- Cutting blade of a slope mower, turning clockwise seen from above at 3,200 rpm.
- Cuts at least 450 mm wide and lifts the grass into the cut.
- Turns inside a fixed ring of 275 mm inner radius. Tip speed may not pass 96.5 m/s.
- Mounts under a flange 62 mm across on the engine's shaft, by a central 3/8-24 bolt. Two 6 mm pins on a 48 mm circle carry the torque and shear at a hard strike. A 58 mm washer lies below.
- Engine torque: 10 N m.
- Meets sand, stones and the odd stump, and is resharpened in the field.
- 30 a year for new machines, without forming tools.

The ring and the tip speed bound the length. At 530 mm long the wing corners run at 268 mm radius: 90 m/s, with 7 mm left to the ring.

Each end has a 110 mm wing, bent up 28° behind the cutting edge to lift the grass. At speed one end pulls with 0.23 kg × 0.21 m × (335 rad/s)² = 5.4 kN. This pull is off-centre beside the wing, where I estimate a peak near 430 MPa, still to be proved by an overspeed run. Mild steel would yield there. Wear steel of 450 HB holds it and keeps its edge in sand.

A bend that ended in a sharp corner would start a crack. A relief 7 mm deep, with radii of 6 and 30 mm, ends it smoothly.

The blank is 4 mm thick and 56 mm wide in the middle, narrowing to 35 mm at the reliefs. It is laser-cut and bent. Its edges are ground at 30° over 110 mm. Being symmetrical, it balances about its centre hole. Paint protects it until first use.

The model, in FreeCAD:

```python
"""Blade. Its underside lies on z = 0; it turns clockwise seen from above."""

import math
import FreeCAD as App
import Part
from FreeCAD import Vector

SIDES = (-1, 1)  # the blade's two ends


def polar(length, angle, start=(0, 0)):
    return (start[0] + length * math.cos(math.radians(angle)), start[1] + length * math.sin(math.radians(angle)))


BLADE_L = 530
BLADE_W = 56
BLADE_T = 4
EDGE_L, EDGE_ANGLE, EDGE_LAND, WING_L, WING_W, WING_ANGLE = 110, 30, 0.3, 110, 22, 28
WING_RELIEF_L, WING_RELIEF_DEPTH, WING_RELIEF_R, WING_RUN_OUT_L, WING_RUN_OUT_R = 16, 7, 6, 60, 30  # the rounded bend relief beside each wing
BLADE_PINS = 48
BLADE_PIN_D = 6
BLADE_BOLT_D = 9.525


def rounded_outline(points):
    """A closed outline through (x, y) or (x, y, corner radius)."""
    corners = [Vector(p[0], p[1], 0) for p in points]
    arcs = []
    for i, p in enumerate(points):
        corner = corners[i]
        if len(p) == 3:
            radius = p[2]
            u = (corners[i - 1] - corner).normalize()
            v = (corners[(i + 1) % len(corners)] - corner).normalize()
            half_angle = u.getAngle(v) / 2
            setback = radius / math.tan(half_angle)
            middle = corner + (u + v).normalize() * (radius / math.sin(half_angle) - radius)
            arcs.append((corner + u * setback, middle, corner + v * setback))
        else:
            arcs.append((corner,))
    edges = []
    for i, arc in enumerate(arcs):
        edges.append(Part.LineSegment(arcs[i - 1][-1], arc[0]).toShape())
        if len(arc) == 3:
            edges.append(Part.Arc(*arc).toShape())
    return Part.Face(Part.Wire(edges))


def panel(plane, points, thickness):
    return rounded_outline(points).extrude(Vector(0, 0, thickness)).transformed(plane.toMatrix())


def bend(plane, start, end, angle, thickness, radius):
    """Folds the edge from start to end of a panel that lies to its left; a positive angle folds toward the plane's z.
    Gives the fold and the plane of the next panel, with its origin in the middle of the fold and y pointing away from it."""
    a, b = plane.multVec(Vector(start[0], start[1], 0)), plane.multVec(Vector(end[0], end[1], 0))
    up, along = plane.Rotation.multVec(Vector(0, 0, 1)), (b - a).normalize()
    hinge = a + up * (thickness + radius if angle > 0 else -radius)
    axis = along * (-1 if angle > 0 else 1)
    edge = Part.Face(Part.makePolygon([a, b, b + up * thickness, a + up * thickness, a]))
    fold = edge.revolve(hinge, axis, abs(angle))
    turn = App.Placement(Vector(0, 0, 0), App.Rotation(axis, abs(angle)), hinge)
    x_dir = along * -1
    flat = App.Placement((a + b) * 0.5, App.Rotation(x_dir, up.cross(x_dir), up, "ZXY"))
    return fold, turn * flat


def oblong(width, length):
    """The outline of a plain flange."""
    return [(-width / 2, 0), (width / 2, 0), (width / 2, length), (-width / 2, length)]


def drill(shape, diameter, places, depth=12):
    """Holes along z at each place, as deep to one side as to the other."""
    return shape.cut([Part.makeCylinder(diameter / 2, 2 * depth, place - Vector(0, 0, depth)) for place in places])


def around(diameter, count, start=0.0, z=0.0):
    return [Vector(*polar(diameter / 2, start + 360 * k / count), z) for k in range(count)]


x, y, wing = BLADE_L / 2, BLADE_W / 2, BLADE_W / 2 - WING_W + 8
root, waist = x - WING_L, wing - WING_RELIEF_DEPTH
half = [(x, -y), (x, wing), (root, wing), (root, waist, WING_RELIEF_R), (root - WING_RELIEF_L, waist, WING_RUN_OUT_R), (root - WING_RUN_OUT_L, y)]
run = BLADE_T / math.tan(math.radians(EDGE_ANGLE))

flat = App.Placement()
blade = panel(flat, half + [(-u, -v, *radius) for u, v, *radius in half], BLADE_T)
for s in SIDES:
    fold, wing_plane = bend(flat, (s * x, s * wing), (s * (x - WING_L), s * wing), WING_ANGLE, BLADE_T, 3 * BLADE_T)
    blade = blade.fuse([fold, panel(wing_plane, oblong(WING_L, WING_W), BLADE_T)])
    profile = Part.makePolygon([
        Vector(s * x, -s * y, EDGE_LAND),
        Vector(s * x, -s * (y - run), BLADE_T + EDGE_LAND),
        Vector(s * x, -s * y, BLADE_T + EDGE_LAND),
        Vector(s * x, -s * y, EDGE_LAND),
    ])
    blade = blade.cut(Part.Face(profile).extrude(Vector(-s * EDGE_L, 0, 0)))  # cutting edge
blade = drill(blade, BLADE_BOLT_D + 0.3, [Vector(0, 0, 0)])
blade = drill(blade, BLADE_PIN_D + 0.4, around(BLADE_PINS, 2))

result = blade.removeSplitter()
Part.show(result)
```
